Each rotor of a toy quadcopter turns on its own small shaft, which links the gear below to the rotor above. Datum: shaft axis, z up from the ground.

- Plastic gear hub from z 21.5 to 28.1, with a 2.06 mm bore, pressed on from above.
- Nylon thrust washer with a 2.2 mm bore, at z 28.1 to 28.4, between the gear's hub and the lower bush.
- Two oiled bronze bushes with 2 mm bores, at z 28.4 to 30.4 and 49.2 to 51.2.
- Rotor hub from z 51.7 to 62.5. Its 2 mm bore becomes D-shaped above z 55.5, with the flat 0.72 mm from the axis.
- A 1.2 mm screw crosses the rotor hub at z 57.9, square to that flat.
- It carries 6 mN m and 0.5 N of lift at 5,600 rpm.
- The rotor must come off with one screw, and go back without measuring.
- Damp grass and dust; 200,000 a year.

Lift pulls the shaft up through the gear, so its lower end has a 3.2 mm head under the gear's hub. Cold heading forms that from wire with little waste. Stainless steel suits damp grass.

Above the head a 2.1 mm knurl bites into the 2.06 mm gear bore and carries the torque. The rest is ground to 1.96 mm. It runs with 0.04 mm of clearance in the bushes, and gear, washer and bushes pass over it from the top.

The flat begins at z 55.5, 0.7 mm from the axis. Its shoulder stops the rotor at the right height, and the flat sets the angle. The 1.3 mm cross hole then lines up with the screw by itself. The hole leaves only about 0.3 mm of steel on each side, but the rotor's hub encloses that section. The shaft is 41.3 mm long, with a chamfered top.

CAD program (build123d, mm):

```python
"""Rotor shaft."""

from build123d import *

LEAD_IN = 0.3
GEAR_HUB_Z = 21.5
SHAFT_D, KNURL_D, JOURNAL_D = 2, 2.1, 1.96
SHAFT_TOP, SHAFT_HEAD_D, SHAFT_HEAD_T, KNURL_TOP = 62, 3.2, 0.8, 27.5
FLAT_Y = 0.7
FLAT_Z = 55.5
CROSS_Z, CROSS_D = 57.9, 1.3  # the shaft's cross hole, square to its flat


def shaft_profile(journal_d=JOURNAL_D):
    """Head, knurled seat for the gear, journal and chamfered end."""
    head_z, head_r = GEAR_HUB_Z - SHAFT_HEAD_T, SHAFT_HEAD_D / 2
    return [(0, head_z), (head_r - 0.25, head_z), (head_r, head_z + 0.25), (head_r, GEAR_HUB_Z), (KNURL_D / 2 + 0.15, GEAR_HUB_Z), (KNURL_D / 2, GEAR_HUB_Z + 0.15), (KNURL_D / 2, KNURL_TOP),
            (journal_d / 2, KNURL_TOP + 0.1), (journal_d / 2, SHAFT_TOP - LEAD_IN), (journal_d / 2 - LEAD_IN, SHAFT_TOP), (0, SHAFT_TOP)]


with BuildPart() as shaft:
    with BuildSketch(Plane.XZ):
        Polygon(*shaft_profile(), align=None)
    revolve(axis=Axis.Z)
    with Locations((0, FLAT_Y, FLAT_Z)):
        Box(SHAFT_D, SHAFT_D, SHAFT_TOP - FLAT_Z, align=(Align.CENTER, Align.MIN, Align.MIN), mode=Mode.SUBTRACT)
    with Locations(Plane.XZ * Pos(0, CROSS_Z)):
        Cylinder(CROSS_D / 2, 2 * SHAFT_D, mode=Mode.SUBTRACT)

result = shaft.part
```
